- Fingernail for the middle finger of a lifelike prosthetic glove. 1,500 a year.
- It is bonded into a recess in the glove's silicone skin, which is 1 mm thick there. The recess is 0.4 mm deep and follows the finger's curve.
- The finger is about 18 mm wide at the nail's root and narrows to about 14 mm near the tip. The recess is about 13 mm long and reaches 62 degrees to each side of the finger's back, less toward its ends.
- The glove is stretched by hand each time it is put on or taken off, and washed often.
- From the side, the root should seem to grow out of the skin, and the front edge should stand free of it.

The skin under the nail stretches whenever the glove is pulled on, and a hard nail would peel off at its edges. Silicone gives with the skin and bonds well to it, so I press the nail from silicone in its own colour.

Its underside copies the curved floor of the recess. The thickness makes the look: 0.65 mm at the root, so that only 0.25 mm shows above the skin, and 1.5 mm at the front, where the edge stands 1.1 mm proud. The growth follows a cube law. Halfway along, the nail is still only about 0.76 mm thick, and more than half of the rise comes in the last quarter, near the free edge.

CAD program (build123d, mm):

```python
"""Middle nail."""

import math
from functools import cache
from itertools import pairwise
from build123d import *

COVER_WALL, INNER_WALL = 1.0, 2.0
PALM_WALL, PALM_TOP, WEB_WALL, WEB_AT, WEB_R = 1.5, (160, 178), 1.2, (12, -14, 163), (20, 32)
CUFF = [(-2, 1.5, 20, 20), (-0.5, 1.5, 25, 24), (4, 1, 28.5, 27.5), (10, 0.5, 30.5, 30), (19, -0.5, 31, 31.5), (30, -0.5, 30.5, 32), (46, -0.5, 29.5, 31),
        (62, 0, 28.5, 29.5), (76, 0, 28, 28), (84, 0, 28, 28), (91, 0, 28, 28), (96.5, 0, 28, 28), (99, 0, 27.5, 28), (103, 0, 27, 28)]
HEEL = [[(-5, -29, 112), (-18.5, -22.5, 112), (-26.5, -10, 112), (-27.5, 5, 112), (-21.5, 19, 112), (-10, 28.5, 112),
         (5, 29.5, 112), (18, 21.5, 112), (26, 8, 111), (28.5, -7, 110), (23.5, -19.5, 110), (11, -27.5, 111)],
        [(-7, -32.5, 123), (-21, -25, 123), (-27.5, -11, 123), (-28, 6, 123), (-21, 22, 123), (-9, 33.5, 122),
         (7, 34.5, 122), (20, 23, 122), (28, 8.5, 121), (33.5, -7, 119), (29, -22, 119), (13, -31, 122)],
        [(-10, -35.5, 135), (-24, -26, 135), (-29, -9, 136), (-27.5, 9, 136), (-20, 26, 135), (-5, 38.5, 134),
         (13, 34, 134), (20, 19, 134), (30, 8, 132), (37, -7, 127), (34, -24.5, 127), (15, -34, 134)]]
PALM = [(-12, -37, 148), (-22, -33.5, 148), (-28, -25.5, 148), (-29, -16, 149), (-30, -6.5, 149), (-29, 3, 149), (-27, 12, 148), (-23.5, 21, 147),
        (-18.5, 29.5, 146), (-11, 36.5, 145), (-1, 40, 145), (10, 37.5, 145), (17, 30, 145), (17.5, 21.5, 146), (16, 13.5, 147), (19, 6, 149),
        (27, 5, 144), (35, 1.5, 138.5), (40, -7, 135), (41.5, -16, 134), (39, -24, 135.5), (30, -30.5, 140), (18, -33, 146), (3, -34.5, 150)]
THUMB_WEB = [(12, -6.5, 161), (11, -16, 164), (9, -26, 161)]
KNUCKLES = [[(-13, -37, 159), (-23, -34, 159), (-31, -26, 160), (-28.5, -16, 163), (-33.5, -6.5, 166), (-28, 3, 164), (-29, 12.5, 162), (-22, 21.5, 160),
             (-19, 30, 157), (-11, 37.5, 156), (-1, 40.5, 155), (10, 37.5, 155), (17, 30, 156), (15.5, 21.5, 158), (11.5, 12.5, 160), (9, 3, 162),
             (5, -6.5, 166), (4, -16, 167), (3, -26, 166), (-3, -34, 162)],
            [(-10, -36.5, 172), (-19, -33.5, 173), (-22.5, -26, 174), (-19.5, -16.5, 176), (-26, -6.5, 176), (-19, 3, 177), (-21.5, 12.5, 175), (-15, 22, 172),
             (-13, 31, 167), (-9, 38, 165), (0, 40, 164), (8.5, 37.5, 164), (12, 30.5, 164), (7.5, 22, 169), (7, 12.5, 172), (2, 3, 176),
             (3, -6.5, 176), (-1, -16.5, 178), (2, -26, 176), (-2, -33.5, 174)]]
FINGER_WEBS = [(-10, -16.5, 180), (-8, 3, 180), (-4, 22, 174)]
DIGITS = {
    "index": [(-17.5, 185, 4, 181, -26.5, 19), (-14.5, 194, 6, 187, -26.5, 18.5), (-13, 199, 6, 188.5, -26.5, 19), (-10.5, 203, 5, 189.5, -26.5, 19.5),
              (-7, 205.5, 6.5, 190, -26.5, 19), (-2.5, 207.5, 9, 190.5, -26.5, 18.5), (5, 211, 14, 193.5, -26.5, 18), (13, 215.5, 19.5, 197, -26, 18),
              (15.5, 217, 20, 200, -26, 18.5), (18.5, 218, 22.5, 199.5, -26, 18), (25, 219.5, 29, 201.5, -26, 18.5), (31.5, 220.5, 35.5, 203.5, -26, 18),
              (38, 220.5, 39.5, 208, -26, 14), (41, -26, 213.5)],
    "middle": [(-18.5, 188.5, 3, 183.5, -6.5, 18.5), (-13.5, 198.5, 5, 191, -6.5, 18), (-11, 204, 5.5, 192.5, -6.5, 18.5), (-8, 209, 5, 194, -6.5, 19),
               (-4, 211, 7, 194, -6.5, 18.5), (0.5, 213, 10, 195, -6.5, 18), (8, 217, 16, 198.5, -6.5, 17.5), (16, 220.5, 21.5, 202, -6.5, 17.5),
               (19, 221.5, 22.5, 204, -6.5, 18), (21.5, 222.5, 25.5, 203.5, -6.5, 17.5), (28.5, 223, 32.5, 205, -6.5, 18), (35.5, 224.5, 40, 207.5, -6.5, 17.5),
               (42, 225, 44, 212, -6.5, 14), (45, -6.5, 218.5)],
    "ring": [(-17, 188.5, 3.5, 184.5, 13, 17.5), (-15, 197.5, 3.5, 192, 13, 17), (-14, 203, 3.5, 193.5, 13.5, 17.5), (-12.5, 207.5, 3, 195.5, 13.5, 18),
             (-9, 210.5, 4.5, 196, 13.5, 17.5), (-5, 213, 7, 198, 13.5, 17), (1, 217.5, 11, 202, 13.5, 16.5), (6.5, 222, 16.5, 207, 13.5, 16.5),
             (8.5, 224, 17.5, 210, 13.5, 17), (11, 226, 20, 210.5, 13.5, 16.5), (16, 228, 25, 214, 13.5, 17), (21.5, 231.5, 29.5, 218, 13.5, 16.5),
             (27, 233.5, 31.5, 223.5, 13.5, 13), (31, 13.5, 229.5)],
    "little": [(-11, 173, 9.5, 171, 31.5, 16.5), (-10, 180, 8, 177, 32, 15.5), (-9.5, 185, 7, 179, 32, 15.5), (-8.5, 189, 6, 181, 32, 16),
               (-6, 192, 7, 181.5, 32, 15.5), (-3, 194, 9, 183, 32, 15), (1.5, 197.5, 12, 185.5, 32, 15), (6.5, 200.5, 15, 188, 32, 14.5),
               (8.5, 202, 15.5, 190.5, 32, 15), (10.5, 203.5, 18, 190.5, 32, 14.5), (15.5, 206.5, 23, 193.5, 32, 15), (21, 209.5, 27.5, 197, 32, 14.5),
               (26, 211, 30, 202, 32, 11.5), (29.5, 32, 207.5)],
    "thumb": [(44, 141.5, 21, 163.5, -16, 30), (48, 149.5, 27.5, 165.5, -16, 27), (51.5, 156.5, 33, 170.5, -16, 24.5), (55.5, 163.5, 37, 177, -16, 23),
              (58.5, 169, 40.5, 181, -16, 23.5), (60.5, 172.5, 42.5, 182, -16, 24), (62, 177.5, 41.5, 186, -16, 23.5), (64.5, 185, 44.5, 192.5, -16, 24),
              (67, 192.5, 48.5, 198.5, -16, 22.5), (68, 200, 54.5, 203, -16, 17), (62, -16, 204)]}
FOLDS = [*[(name, *fold) for name in ("index", "middle", "ring", "little") for fold in
           ((0, 2, 5 if name == "index" else 6, 0.4), (4, 2, 6, 0.4), (9, 2, 6, 0.4), (3, -1, 1, 0.25), (4, -1, 1, 0.25), (5, -1, 1, 0.25), (8, -1, 1, 0.2), (9, -1, 1, 0.2))],
         ("thumb", 2, 5, 8, 0.3), ("thumb", 3, 5, 8, 0.3), ("thumb", 5, 3, 9, 0.45), ("thumb", 5, -2, 1, 0.25),
         ("palm", 1, 11, 17, 0.4), ("arm", 11, 13, 28, 0.25), ("arm", 12, 14, 25, 0.2)]
NAILS = {"index": (10.8, 12.95, 60, 1.1), "middle": (10.8, 12.9, 62, 1.5), "ring": (10.7, 12.8, 56, 1.2), "little": (10.9, 12.8, 52, 1.1), "thumb": (7.85, 9.9, 53, 1.5)}
NAIL_BED, NAIL_ROOT = 0.4, 0.65  # depth of the inlay, thickness at the root


def polar(radius, angle, centre=(0, 0)):
    return centre[0] + radius * math.cos(math.radians(angle)), centre[1] + radius * math.sin(math.radians(angle))


def spot(x, y, z, way, turn=0):
    """A place whose z points along +y (way 1) or -y (way -1), turned as seen from the thumb side."""
    return Plane((x, y, z), x_dir=(polar(1, turn)[0], 0, polar(1, turn)[1]), z_dir=(0, way, 0)).location


def blend(*parts):
    """The sum of (weight, point) pairs."""
    x = y = z = 0.0
    for w, p in parts:
        x, y, z = x + w * p[0], y + w * p[1], z + w * p[2]
    return x, y, z


def mean(points):
    return tuple(sum(c) / len(points) for c in zip(*points))


def hoop(centre, u, v, count, start=0):
    """Cage points of an ellipse with the half axes u and v."""
    grow = 3 / (2 + math.cos(2 * math.pi / count))
    turns = [math.radians(start + 360 * k / count) for k in range(count)]
    return [blend((1, centre), (grow * math.cos(t), u), (grow * math.sin(t), v)) for t in turns]


@cache
def cage():
    """The hand's control cage: its points, its quads, and the hoops of each chain."""
    points, quads, chains = [], [], {}

    def put(new):
        points.extend(new)
        return list(range(len(points) - len(new), len(points)))

    def chain(name, first, rows):
        chains[name] = [first, *map(put, rows)]
        for a, b in pairwise(chains[name]):
            quads.extend((a[(k + 1) % len(a)], a[k], b[k], b[(k + 1) % len(a)]) for k in range(len(a)))
        return chains[name][-1]

    def digit(name, first):
        *rows, tip = DIGITS[name]
        side = -1 if name == "thumb" else 1
        end = chain(name, first, [hoop(((xb + xp) / 2, y, (zb + zp) / 2), ((xb - xp) / 2, 0, (zb - zp) / 2), (0, side * w / 2, 0), len(first))
                                  for xb, zb, xp, zp, y, w in rows])
        middle = mean([points[i] for i in end])
        if name == "thumb":
            crown = put([blend((1, tip), (0.42, points[i]), (-0.42, middle)) for i in end[::3]])
            for k in range(4):
                quads.append((end[3 * k + 1], end[3 * k], end[3 * k - 1], crown[k]))
                quads.append((end[3 * k - 1], end[3 * k - 2], crown[k - 1], crown[k]))
            quads.append(tuple(crown[::-1]))
        else:
            crown = put([blend((1.35, tip), (-0.35, middle))])
            quads.extend((end[k + 1], end[k], end[k - 1], crown[0]) for k in (0, 2, 4, 6))

    arm = [hoop((x, 0, z), (a, 0, 0), (0, -b, 0), 24, 100) for z, x, a, b in CUFF]
    for p in HEEL:
        between = [blend((9 / 16, p[k]), (9 / 16, p[k - 11]), (-1 / 16, p[k - 1]), (-1 / 16, p[k - 10])) for k in range(12)]
        arm.append([q for pair in zip(p, between) for q in pair])
    palm, web = chain("arm", put(arm[0]), [*arm[1:], PALM]), put(THUMB_WEB)
    digit("thumb", palm[19:] + web[::-1] + palm[15:19])
    top = chain("palm", palm[:16] + web + palm[23:], KNUCKLES)
    sides = [top[0], *put(FINGER_WEBS), top[10]]
    for k, name in enumerate(("index", "middle", "ring", "little")):
        digit(name, [*top[2 * k + 2:2 * k + 4], sides[k + 1], *top[17 - 2 * k:20 - 2 * k], sides[k], top[2 * k + 1]])
    return points, quads, chains


def subdivide(points, quads):
    """One Catmull-Clark step; each quad becomes four, in the order of its corners."""
    middles, edges, around = [mean([points[i] for i in q]) for q in quads], {}, [[] for _ in points]
    for middle, q in zip(middles, quads):
        for k in range(4):
            edges.setdefault(frozenset((q[k], q[k - 1])), []).append(middle)
            around[q[k]] += [middle, points[q[k - 1]]]
    new = [blend((1 - 4 / len(a), p), (4 / len(a), mean(a))) for p, a in zip(points, around)]
    at = {edge: len(new) + k for k, edge in enumerate(edges)}
    new += [mean([*beside, *(points[i] for i in edge)]) for edge, beside in edges.items()]
    fine = []
    for m, (a, b, c, d) in enumerate(quads, len(new)):
        ab, bc, cd, da = (at[frozenset(edge)] for edge in ((a, b), (b, c), (c, d), (d, a)))
        fine += [(a, ab, m, da), (ab, b, bc, m), (m, bc, c, cd), (da, m, cd, d)]
    return new + middles, fine


def normals(points, quads):
    sums = [Vector() for _ in points]
    for q in quads:
        a, b, c, d = (points[i] for i in q)
        normal = Vector(blend((1, c), (-1, a))).cross(Vector(blend((1, d), (-1, b)))).normalized()
        for i in q:
            sums[i] += normal
    return [tuple(s.normalized()) for s in sums]


@cache
def half_cage():
    points, quads = subdivide(*cage()[:2])
    return points, quads, normals(points, quads)


def through(grid):
    """The poles of the quartic patch that passes through 5 x 5 points."""
    weights = [(12, 0, 0, 0, 0), (-13, 48, -36, 16, -3), (26 / 3, -128 / 3, 80, -128 / 3, 26 / 3), (-3, 16, -36, 48, -13), (0, 0, 0, 0, 12)]
    for _ in range(2):
        grid = [[blend(*((w / 12, p) for w, p in zip(row, line))) for line in grid] for row in weights]
    return grid


def thinning(point):
    """How much thinner the inner hand is at that point of the skin."""
    zones = ((PALM_WALL, point[2], PALM_TOP), (WEB_WALL, math.dist(point, WEB_AT), WEB_R))
    return max((INNER_WALL - thin) * min(max((end - reach) / (end - full), 0), 1) for thin, reach, (full, end) in zones)


@cache
def layer(depth):
    """The poles of the smooth surface at that depth under the skin, one patch for each quad of the cage; the skin itself has the folds."""
    points, quads, outward = half_cage()
    points, quads = subdivide([blend((1, p), (thinning(p) * (depth > COVER_WALL) - depth, n)) for p, n in zip(points, outward)], quads)
    around = [[] for _ in points]
    for q in quads:
        for k in range(4):
            around[q[k]] += [(4, points[q[k - 1]]), (1, points[q[k - 2]])]
    points = [blend((len(a) / (len(a) + 10), p), (4 / len(a) / (len(a) + 10), blend(*a))) for p, a in zip(points, around)]
    corners, grids = ((0, 0), (1, 0), (1, 1), (0, 1)), {}
    for k, quad in enumerate(cage()[1]):
        spots = {(2 * a[0] + b[0] + c[0], 2 * a[1] + b[1] + c[1]): quads[16 * k + 4 * i + j][n]
                 for i, a in enumerate(corners) for j, b in enumerate(corners) for n, c in enumerate(corners)}
        grids[quad] = [[spots[u, v] for v in range(5)] for u in range(5)]
    dents, rims = {}, {(q[0], q[1]): [line[0] for line in grid] for q, grid in grids.items()}
    for name, row, first, last, deep in FOLDS if depth == 0 else ():
        ids = cage()[2][name][row]
        for k in range(first - 1, last + 1):
            a, b = ids[k % len(ids)], ids[(k + 1) % len(ids)]
            for step, spot in enumerate(rims[b, a][::-1]):
                fade = max(min(k + step / 4 - first + 0.5, last + 0.5 - k - step / 4, 1), 0)
                dents[spot] = blend((-deep * fade * (1 - step / 4), outward[a]), (-deep * fade * step / 4, outward[b]))
    return {quad: [[blend((1, p), (1, dents.get(i, (0, 0, 0)))) for p, i in zip(*lines)] for lines in zip(through([[points[i] for i in line] for line in grid]), grid)]
            for quad, grid in grids.items()}


def band(rim, other):
    return [Face.make_bezier_surface([a, b]) for a, b in zip(rim, other)]


def sewn(faces):
    solid = Solid(Shell(faces))
    return solid if solid.volume > 0 else Solid(solid.wrapped.Reversed())


def on_digit(name, row, angle):
    """The point of the skin at that hoop and angle from the digit's back."""
    hoops = cage()[2][name]
    a, b = hoops[int(row)], hoops[int(row) + 1]
    k, u = divmod(angle / 360 * len(a), 1)
    k, n = int(k) % len(a), (int(k) + 1) % len(a)
    shares = [[math.comb(4, i) * t ** i * (1 - t) ** (4 - i) for i in range(5)] for t in (1 - u, row % 1)]
    return Vector(blend(*((s * t, p) for s, line in zip(shares[0], layer(0)[a[n], a[k], b[k], b[n]]) for t, p in zip(shares[1], line))))


def digit_spot(name, row, angle):
    """A point of a digit's skin, and its normal."""
    p = on_digit(name, row, angle)
    return p, (on_digit(name, row + 0.02, angle) - p).cross(on_digit(name, row, angle + 1) - p).normalized()


@cache
def nail_bed(name):
    """A nail's plane, and in it 5 x 5 points of its bed, each with the rise that one millimetre of thickness takes."""
    root, edge, half, _ = NAILS[name]

    def spot(u, v):
        row, angle = (root + edge) / 2 + (edge - root) / 2 * v * math.sqrt(1 - 0.42 * u * u), half * u * math.sqrt(1 - 0.42 * v * v)
        p, normal = digit_spot(name, row, angle)
        return p - normal * NAIL_BED, normal

    centre, up = spot(0, 0)
    plane = Plane(centre, x_dir=(0, 1, 0), z_dir=(up.X, 0, up.Z))
    steps = (-1, -0.5, 0, 0.5, 1)
    return plane, [[(plane.to_local_coords(p), 1 / n.dot(up)) for p, n in (spot(u, v) for v in steps)] for u in steps]


def nail_face(name, root, edge):
    """The poles of a face above the nail's bed, by so much at the root and at the free edge."""
    return through([[(p.X, p.Y, p.Z + rise * (root + (edge - root) * (v / 4) ** 3)) for v, (p, rise) in enumerate(line)] for line in nail_bed(name)[1]])


def borders(poles):
    return [poles[0], poles[-1], [line[0] for line in poles], [line[-1] for line in poles]]


def slab(*faces):
    """The solid from the first of these faces, through the rims of the others, to the last."""
    sides = [face for a, b in pairwise(faces) for face in band(borders(a), borders(b))]
    return sewn([Face.make_bezier_surface(faces[0]), *sides, Face.make_bezier_surface(faces[-1])])


name = "middle"

with BuildPart() as part:
    add(slab(nail_face(name, 0, 0), nail_face(name, NAIL_ROOT, NAILS[name][3])))

result = part.part
```
